On a folding propeller, two blades pivot on bolts that stand on a hub yoke. Held at one end only, these bolts would bend. We want a piece that holds their other ends.

Positions are from the shaft, along one line: M3 blade bolts at ±22 mm, and two M3 screws at ±6 mm that go down through the yoke into the motor. The piece lies flat on the yoke's middle block and on the ends of the blades' pivot sleeves. Below it, nylon shims 15 mm across lie round each pivot and need full cover. At 4,800 rpm each blade pulls outward with about 560 N, shared equally between yoke and this piece. It spins in the open air, so balance counts. The order is for 1,200 a year.

The pull runs straight from one blade to the other, so the best shape is a flat link. I laser-cut it from 2 mm aluminium 7075-T6.

Half of 560 N is 280 N. Beside a blade hole the section is (18 − 3.4) × 2 = 29 mm², which gives 10 MPa. The M3 bolt bears on 3 × 2 mm with 47 MPa. Both are low.

The width of 18 mm covers the 15 mm shims with 1.5 mm to spare on each side. The ends are round about the pivots, so the length is 62 mm. All four holes are 3.4 mm, which lets the piece settle on four screws at once. It is symmetrical about the shaft, so it adds no imbalance by its shape.

The model, in FreeCAD:

```python
"""Hub strap."""

import FreeCAD as App
import Part
from FreeCAD import Vector

M3_CLEAR = 3.4
PROP_PITCH_D = 12
BLADE_PIVOT = 22
HUB_W = 18
HUB_STRAP_T = 2


def hub_outline():
    r = HUB_W / 2
    top_left = Vector(-BLADE_PIVOT, r, 0)
    top_right = Vector(BLADE_PIVOT, r, 0)
    bottom_left = Vector(-BLADE_PIVOT, -r, 0)
    bottom_right = Vector(BLADE_PIVOT, -r, 0)
    outline = Part.Wire([
        Part.LineSegment(bottom_left, bottom_right).toShape(),
        Part.Arc(bottom_right, Vector(BLADE_PIVOT + r, 0, 0), top_right).toShape(),
        Part.LineSegment(top_right, top_left).toShape(),
        Part.Arc(top_left, Vector(-BLADE_PIVOT - r, 0, 0), bottom_left).toShape(),
    ])
    return Part.Face(outline)


HUB_HOLES = [(x, 0) for x in (-BLADE_PIVOT, -PROP_PITCH_D / 2, PROP_PITCH_D / 2, BLADE_PIVOT)]

strap = hub_outline().extrude(Vector(0, 0, HUB_STRAP_T))
for x, y in HUB_HOLES:
    strap = strap.cut(Part.makeCylinder(M3_CLEAR / 2, HUB_STRAP_T + 2, Vector(x, y, -1)))

result = strap
Part.show(result)
```
